- Rear body section of a servo motor: carries brake, rear bearing and encoder. IP65, coolant splash.
- Datum: front joint face z = 0, rear positive; x across, y up. Rear joint z = 47.
- Section flush with its neighbours: cross shape, 87 mm across flats, arms 55 mm, flutes 8 mm.
- Front: spigot 74.46 mm, 3 mm high, without an O-ring. Flange sealant closes both joint faces, all round the bolt holes.
- Brake magnet: 68 mm diameter, seats at z = 17, pilot 31.96 x 1.5 mm. Three M4 screws on a 60 mm circle at 30°, 150°, 270° end at z = 23.85. Torque 3.3 N m.
- Bearing 32 x 10 mm at z = 20.5 to 30.5; 67 N radial. Its 53 mm keeper lies at z = 32.5, with three M3 x 8 screws on a 44 mm circle from 90°.
- Rear: sealed spigot 71.92 x 5 mm. Four M3 screws at (±37, ±21) end at z = 18.
- M5 tie-bolt heads seat at z = 25, at (±21, ±37).
- 20,000 a year.

Brake and bearing must share one axis, so a single cross wall carries both. One straight 32 mm bore takes the magnet's pilot at its front and the bearing behind it. Register, magnet seat and bore are turned in one chucking.

At 20,000 a year the body is die-cast in A380. Draft and rounded inside corners suit the die, and the bolt holes are cored from both ends. The cross wall is 4 mm thick where the magnet seats. Three ribs tie the bearing boss to the outer wall through the brake-screw bosses.

Those bosses run to z = 26, which gives each M4 screw 23.85 - 17 = 6.85 mm of thread. The encoder's M3 threads lie between two cored holes, at z = 17 to 24, so only 7 mm is tapped. Both registers are 0.5 mm deeper than their spigots, so that the flat faces close first. The outside is painted, with fits and joints masked.

The model, in build123d:

```python
"""Brake housing."""

import math
from functools import cache
from build123d import *

FLANGE = 90
BODY = 87
LOBE = 55
LOBE_R = 3
FLUTE_R = 8
BRAKE_HOUSING_X = 104
ENCODER_X = 151
BRAKE_HOUSING_L = ENCODER_X - BRAKE_HOUSING_X
WALL = 4
STOCK = 0.5  # for machining
DRAFT_OUT, DRAFT_IN, DRAFT_BOSS = 0.7, 1.2, 2
CAST_R, COVE_R = 1, 0.8
SWELL = 0.2  # the body's section at a parting, over its mean
RIB = 3
ROOM_R, BOSS_BLEND_R = 2.5, 2
EDGE = 0.4  # lead-in chamfers
BRAKE_REGISTER_D = 74.5
BRAKE_SPIGOT_H = 3
ROOM_D = 73.8
ROOM_NECK = 29  # between the tie bolts
SPIGOT_H, REGISTER_ROOM = 5, 0.5  # a register is this much deeper than its spigot
TIE_AT = (21, 37)
TIE_BOLT_L = 120
TIE_THREAD_X = 19
TIE_GRIP = 10
TIE_CORE = 6.4
TIE_HEAD_HOLE = 9.7
PIN_DRAFT = 1
TIE_HEAD_X = TIE_THREAD_X - TIE_GRIP + TIE_BOLT_L
BASE_THREAD = (17, 24)
SCREW_TAP = 7.5  # depth of the blind M3 threads
REAR_BEARING = (12, 32, 10)  # 6201
BOSS_WALL = 4.5
KEEPER_D = 53
KEEPER_PCD = 44
KEEPER_LOBE = 7
END_WALL_Z, END_WALL_T = 17, 4
BRAKE_ROOM_D = 73.5
MAGNET_BODY_D = 68
BRAKE_PCD = 60
BRAKE_BOSS = 9.5
BRAKE_BOSS_Z = 26
BRAKE_SCREW_ANGLE = 30
REAR_KEEPER_Z = 32.5
ENCODER_REGISTER_D = 72
PITCH = {2: 0.4, 3: 0.5, 4: 0.7, 5: 0.8, 6: 1}  # ISO 261, coarse


def polar(radius, angle):
    return radius * math.cos(math.radians(angle)), radius * math.sin(math.radians(angle))


def circle_of(diameter, count, start):
    return [polar(diameter / 2, start + 360 * k / count) for k in range(count)]


def corners(x, y):
    return [(x, y), (-x, y), (-x, -y), (x, -y)]


def at_height(points, z):
    return [(x, y, z) for x, y in points]


TIE_BOLTS = corners(*TIE_AT)
BASE_SCREWS = corners(*reversed(TIE_AT))
KEEPER_SCREWS = circle_of(KEEPER_PCD, 3, 90)
BRAKE_SCREWS = circle_of(BRAKE_PCD, 3, BRAKE_SCREW_ANGLE)


def half_section(points):
    """A closed outline of (radius, z) points, to be revolved about z."""
    return Plane.XZ * Face(Wire.make_polygon(points))


def drafted(outline, start, end, angle):
    """The outline drawn from height start to height end, narrowing by the draft angle on the way."""
    prism = Solid.extrude(Pos(0, 0, start) * outline.face(), (0, 0, end - start))
    sides = [face for face in prism.faces() if abs(face.normal_at().Z) < 0.5]
    return prism.draft(sides, Plane((0, 0, start), z_dir=(0, 0, end - start)), angle)


def drafted_pin(diameter, start, end, angle):
    return drafted(Face(Wire.make_circle(diameter / 2)), start, end, angle)


def edges_at(shape, z):
    return [edge for edge in shape.edges() if all(abs((edge @ t).Z - z) < 1e-4 for t in (0, 0.5, 1))]


def rounded_at(solid, z, radius=CAST_R):
    return solid.solid().fillet(radius, edges_at(solid, z))


def coved(part, *heights, radius=COVE_R):
    """Rounds the inside corners at these heights: the edges that have metal on three of their four sides."""
    solid = part.solid()
    for z in heights:
        inside = []
        for edge in edges_at(solid, z):
            across = (edge % 0.5).cross(Vector(0, 0, 1))
            if sum(solid.is_inside(edge @ 0.5 + (across * a + Vector(0, 0, b))) for a, b in corners(0.1, 0.1)) == 3:
                inside.append(edge)
        solid = solid.fillet(radius, inside)
    return solid


def drilled_hole(diameter, depth):
    """A blind hole from z = 0 downward, with its drill point."""
    r = diameter / 2
    return Solid.revolve(half_section([(0, 1), (r, 1), (r, -depth), (0, -depth - r / math.tan(math.radians(59)))]), 360, Axis.Z)


def tapped_hole(size, depth):
    """A blind thread from z = 0 downward, drilled three pitches deeper."""
    thread = Solid.make_cylinder(size / 2, depth + 1, Plane.XY.offset(-depth))
    return drilled_hole(size - PITCH[size], depth + 3 * PITCH[size]).fuse(thread)


def body_outline(grow=0):
    """The body's section, grown all round."""
    with BuildSketch(mode=Mode.PRIVATE) as outline:
        Rectangle(BODY + 2 * grow, LOBE + 2 * grow)
        Rectangle(LOBE + 2 * grow, BODY + 2 * grow)
        outer = outline.vertices().group_by(lambda v: round(math.hypot(v.X, v.Y), 3))[-1]
        fillet(outer, max(LOBE_R + grow, CAST_R))
        fillet([v for v in outline.vertices() if abs(abs(v.X) - abs(v.Y)) < 1e-6], FLUTE_R - grow)
    return outline.sketch


def room_outline(diameter=ROOM_D, sides=LOBE - 2 * WALL):
    """The room inside a casting: round at the flutes, open toward the flats, solid round the bolts."""
    with BuildSketch(mode=Mode.PRIVATE) as room:
        Circle(diameter / 2)
        Rectangle(BODY - 2 * WALL, sides)
        Rectangle(ROOM_NECK, BODY - 2 * WALL)
        fillet(room.vertices(), ROOM_R)
    return room.sketch


def keeper_boss_outline(bearing):
    """A bearing's boss with three lobes for the keeper's screws."""
    radius = bearing[1] / 2 + BOSS_WALL
    with BuildSketch(mode=Mode.PRIVATE) as boss:
        Circle(radius)
        with Locations(KEEPER_SCREWS):
            Circle(KEEPER_LOBE / 2 + STOCK)
        fillet([v for v in boss.vertices() if math.isclose(math.hypot(v.X, v.Y), radius) and abs(v.Y) > 1], BOSS_BLEND_R)
    return boss.sketch


def radial_bars(width, inner, outer, count, start):
    with BuildSketch(mode=Mode.PRIVATE) as bars:
        with PolarLocations((inner + outer) / 2, count, start):
            Rectangle(outer - inner, width)
    return bars.faces()


def bore_mouth(diameter, z, way, lead=EDGE):
    """(radius, z) points of a bore's chamfered mouth at z; the bore runs toward way."""
    return [(diameter / 2 + lead, z), (diameter / 2, z + way * lead)]


FAR = FLANGE  # a radius outside of everything


def wall_boss(at, width):
    """A boss round this place, which grows out of the wall on +x."""
    with BuildSketch(mode=Mode.PRIVATE) as boss:
        with Locations((at[0] + width / 2, at[1])):
            SlotCenterToCenter(width, width)
    return boss.sketch


@cache
def brake_housing_casting():
    rear, wall_rear, head_z = BRAKE_HOUSING_L + STOCK, END_WALL_Z + END_WALL_T, TIE_HEAD_X - BRAKE_HOUSING_X
    with BuildPart(mode=Mode.PRIVATE) as rear_room:
        add(rounded_at(drafted_pin(ENCODER_REGISTER_D - STOCK, rear, wall_rear, DRAFT_IN), wall_rear))  # half the stock: the O-ring seals in the dense skin
        add(drafted(keeper_boss_outline(REAR_BEARING), END_WALL_Z, REAR_KEEPER_Z + STOCK, DRAFT_BOSS), mode=Mode.SUBTRACT)
        for rib in radial_bars(RIB, REAR_BEARING[1] / 2, BODY / 2, 3, BRAKE_SCREW_ANGLE):
            add(drafted(rib, END_WALL_Z, BRAKE_BOSS_Z, DRAFT_BOSS), mode=Mode.SUBTRACT)
        with PolarLocations(0, 3, BRAKE_SCREW_ANGLE):
            add(drafted(wall_boss((BRAKE_PCD / 2, 0), BRAKE_BOSS), END_WALL_Z, BRAKE_BOSS_Z, DRAFT_BOSS), mode=Mode.SUBTRACT)
    with BuildPart(mode=Mode.PRIVATE) as casting:
        add(drafted(body_outline(SWELL), rear, -STOCK, DRAFT_OUT))
        add(rounded_at(drafted(room_outline(BRAKE_ROOM_D, ROOM_NECK), -STOCK, END_WALL_Z + STOCK, DRAFT_IN), END_WALL_Z + STOCK), mode=Mode.SUBTRACT)
        add(drafted_pin(MAGNET_BODY_D - 3, END_WALL_Z + 1, END_WALL_Z - STOCK, 10))
        add(rear_room.part, mode=Mode.SUBTRACT)
        add(drafted_pin(REAR_BEARING[1] - 2 * STOCK, REAR_KEEPER_Z + STOCK, END_WALL_Z - STOCK, DRAFT_IN), mode=Mode.SUBTRACT)
        with Locations(TIE_BOLTS):
            add(drafted_pin(TIE_CORE, -STOCK, END_WALL_Z, PIN_DRAFT), mode=Mode.SUBTRACT)
            add(drafted_pin(TIE_CORE - STOCK, head_z, END_WALL_Z, PIN_DRAFT), mode=Mode.SUBTRACT)
            add(drafted_pin(TIE_HEAD_HOLE, rear, head_z, PIN_DRAFT), mode=Mode.SUBTRACT)
        with Locations(BASE_SCREWS):
            add(drafted_pin(TIE_CORE, -STOCK, BASE_THREAD[0], PIN_DRAFT), mode=Mode.SUBTRACT)
            add(drafted_pin(TIE_HEAD_HOLE, rear, BASE_THREAD[1], DRAFT_IN), mode=Mode.SUBTRACT)
    return coved(casting.part, BASE_THREAD[0], END_WALL_Z + STOCK, wall_rear)


BRAKE_HOUSING_FRONT = [(FAR, 0), *bore_mouth(BRAKE_REGISTER_D, 0, 1), (BRAKE_REGISTER_D / 2, BRAKE_SPIGOT_H + REGISTER_ROOM), (BRAKE_ROOM_D / 2 - 1, BRAKE_SPIGOT_H + REGISTER_ROOM + 1)]
BRAKE_HOUSING_SEAT = [(MAGNET_BODY_D / 2, END_WALL_Z), *bore_mouth(REAR_BEARING[1], END_WALL_Z, 1)]
ENCODER_REGISTER_Z = BRAKE_HOUSING_L - SPIGOT_H - REGISTER_ROOM
BRAKE_HOUSING_REAR = [(FAR, BRAKE_HOUSING_L), *bore_mouth(ENCODER_REGISTER_D, BRAKE_HOUSING_L, -1), (ENCODER_REGISTER_D / 2, ENCODER_REGISTER_Z), (ENCODER_REGISTER_D / 2 - 1.5, ENCODER_REGISTER_Z - 1)]
BRAKE_HOUSING_BOSS = [(KEEPER_D / 2 + 1, REAR_KEEPER_Z), *bore_mouth(REAR_BEARING[1], REAR_KEEPER_Z, -1)]

rear = BRAKE_HOUSING_L + 2
with BuildPart() as housing:
    add(brake_housing_casting())
    turned_away = [(0, -2), (FAR, -2), *BRAKE_HOUSING_FRONT, *BRAKE_HOUSING_SEAT, *reversed(BRAKE_HOUSING_BOSS), *reversed(BRAKE_HOUSING_REAR), (FAR, rear), (0, rear)]
    revolve(half_section(turned_away), Axis.Z, mode=Mode.SUBTRACT)
    with Locations(at_height(BRAKE_SCREWS, BRAKE_BOSS_Z)):
        Hole(4 / 2, BRAKE_BOSS_Z - END_WALL_Z)
    with Locations(at_height(KEEPER_SCREWS, REAR_KEEPER_Z)):
        add(tapped_hole(3, SCREW_TAP), mode=Mode.SUBTRACT)
    with Locations(at_height(BASE_SCREWS, BASE_THREAD[1])):
        Hole(3 / 2, BASE_THREAD[1] - BASE_THREAD[0])

result = housing.part
```
